Users read a tank's level through the front wall of a robot's body. The wall is flat ABS, 3 mm thick, with an upright opening 22 mm wide and 130 mm high with fully round ends. Behind its centre line stands a 12 mm gauge tube, in a housing whose front is 13 mm behind the wall's inner face. The piece that closes the opening must let the liquid be seen, keep out disinfectant that runs down the body, and leave the outside flush for wiping. It must take a 50 N push from a thumb. We build 300 robots a year.

Clear acrylic sheet shows the tube without distortion and is cut on the router, so 300 a year need no mould. The round ends suit a router bit and leave no corner where dirt collects.

The front part is 21.6 × 129.6 mm and 3 mm thick, which fills the opening flush with 0.2 mm a side for glue. Behind the wall a 2 mm flange laps it by 5 mm all round. It seals by face and not by edge alone, and gives about 1,500 mm² of bond; 50 N puts 0.03 MPa on that. The flange leaves 11 mm free to the gauge, so the body can be lowered over the tank without touching it.

The part in CadQuery (millimetres):

```python
"""Level window."""

import cadquery as cq

WALL = 3  # all shells
BOND = 0.1  # half the glue line: the window leaves twice this a side
WINDOW_W = 22
WINDOW_H = 130
PANE_LAP, PANE_FLANGE_T = 5, 2  # flange behind the wall: its lap round the opening, its thickness


def window_prism(z, depth, grow=0):
    return (
        cq.Workplane("XY")
        .workplane(offset=z)
        .slot2D(WINDOW_H + 2 * grow, WINDOW_W + 2 * grow, 90)
        .extrude(-depth)
    )


pane = window_prism(0, WALL, -2 * BOND).union(window_prism(-WALL, PANE_FLANGE_T, PANE_LAP))

result = pane
```
